Two of these screws clamp an ion source's body to its fixed socket, worked by knobs at the far end. Heights are from the joint between the two.

- Socket: 10-32 thread from 0 downward; use 5 mm.
- Body's base: 5.3 mm bore to 5.5 mm, then a 10-32 parking thread to 10.5 mm. On that lies a disc spring, 5.2 mm inside and 0.55 mm high when pressed with 330 N.
- Guide hole: 9 mm, from 92.5 to 99.5 mm.
- Plate at 170 V: 13 mm hole at 127.5 to 131.5 mm. Stay 1 mm clear.
- Pole piece: 5.3 mm hole, from 145.5 to 151.5 mm.
- Knob: 10-32, 12.7 mm high, with a radial set screw; 0.5 mm above the pole piece when clamped.
- Released after 6.5 mm of travel, the screw must clear the socket and stay in the body.
- Heat must not change the clamp force.
- Vacuum, no grease; nonmagnetic. 300 a year.

A screw clamped under its knob would have a long hot shank in the load path, and the shank's growth would slacken it. This one clamps near its tip: a shoulder 16.05 mm up presses the disc spring, and the shank above carries no clamp load.

The tip has 6.5 mm of 10-32 thread. Behind it, a 3.8 mm neck passes freely through the parking thread, so only the socket's thread pulls. The neck carries 330 N / 11.3 mm² = 29 N/mm². Raised 6.5 mm, or 8.2 turns, the tip stands 1.5 mm clear of the socket, and 2.5 mm of its thread sits in the parking thread.

The shank is 8 mm thick. It can't pass the pole piece's 5.3 mm hole, so the rod is captive, and it keeps 2.5 mm from the live plate. A thinner stem carries the knob, with a flat for the set screw.

The rod is turned from nonmagnetic stainless steel 304. Gold on the lower end stops the thread seizing.

The model, in build123d:

```python
"""Hold-down rod. A captive screw: its thread leaves the plug as its chamfer enters the socket, and runs in until its shoulder clamps the plug
through a disc spring. The long hot shank carries no load, and the knob stays just clear of the pole piece.
The plug is the body's base. The rod is modelled with z = 0 at its tip, which is 5 mm below the joint when clamped and 1.5 mm above it when released.
HEIGHT, SEAT_Z, POLE_Z, KNOB_Z and HOLD_Z are from the socket's back, 12.5 mm below the joint, with the rod released."""

from collections import namedtuple
from build123d import *

Thread = namedtuple("Thread", "name d pitch drill clear")
NO10 = Thread("10-32", 4.83, 0.794, 4.05, 5.3)
LEAD_IN = 0.6  # chamfer that starts a thread or a pin
SPRING_H = 0.55
HEIGHT = 164
SOCKET_T = 12.5
POLE_T = 6
PARK_Z = 5.5
PARK_THREAD = 5
HOLD_D, HOLD_THREAD, HOLD_LIFT, HOLD_TRAVEL, HOLD_FLOAT = 8, 6.5, 1.5, 6.5, 3.5
KNOB_H = 12.7
KNOB_GAP = 7
STEM_SUNK = 1.5
SET_SCREW_Z = 4
FLAT_DEPTH = 0.7
FLAT_L = 4
POLE_Z = HEIGHT - POLE_T
SEAT_Z = SOCKET_T + PARK_Z + PARK_THREAD  # under the hold-down rods' disc springs
KNOB_Z = HEIGHT + KNOB_GAP
HOLD_Z = SOCKET_T + HOLD_LIFT
HOLD_SHOULDER = SEAT_Z + SPRING_H + HOLD_TRAVEL - HOLD_Z
HOLD_BODY = POLE_Z - HOLD_FLOAT - HOLD_Z
HOLD_L = KNOB_Z + KNOB_H - STEM_SUNK - HOLD_Z
FLAT_Z = KNOB_Z + SET_SCREW_Z - HOLD_Z
UP = (Align.CENTER, Align.CENTER, Align.MIN)


def disc(d, z0, z1, at=((0, 0),), mode=Mode.ADD):
    with Locations(*[(x, y, z0) for x, y in at]):
        Cylinder(d / 2, z1 - z0, align=UP, mode=mode)


def holes(d, z0, z1, at=((0, 0),)):
    disc(d, z0, z1, at, Mode.SUBTRACT)


def bevel(size, *circles):
    """Chamfers the round edges about the axis that are given as (diameter, height)."""
    chamfer([e for e in edges().filter_by(GeomType.CIRCLE) for d, z in circles
             if abs(e.radius - d / 2) < 0.001 and (e.arc_center - Vector(0, 0, z)).length < 0.001], size)


def root(thread):
    return round(thread.d - 1.3 * thread.pitch, 1)


def relief(thread, z0, z1):
    """The groove that lets a thread be screwed home to its shoulder."""
    holes(thread.d, z0, z1)
    disc(root(thread), z0, z1)


with BuildPart() as rod:
    disc(NO10.d, 0, HOLD_THREAD)
    relief(NO10, HOLD_THREAD, HOLD_SHOULDER)
    disc(HOLD_D, HOLD_SHOULDER, HOLD_BODY)
    disc(NO10.d, HOLD_BODY, HOLD_L)
    bevel(LEAD_IN, (NO10.d, 0), (NO10.d, HOLD_L))
    with Locations((0, FLAT_DEPTH - NO10.d, FLAT_Z)):
        Box(NO10.d, NO10.d, FLAT_L, mode=Mode.SUBTRACT)

result = rod.part
```
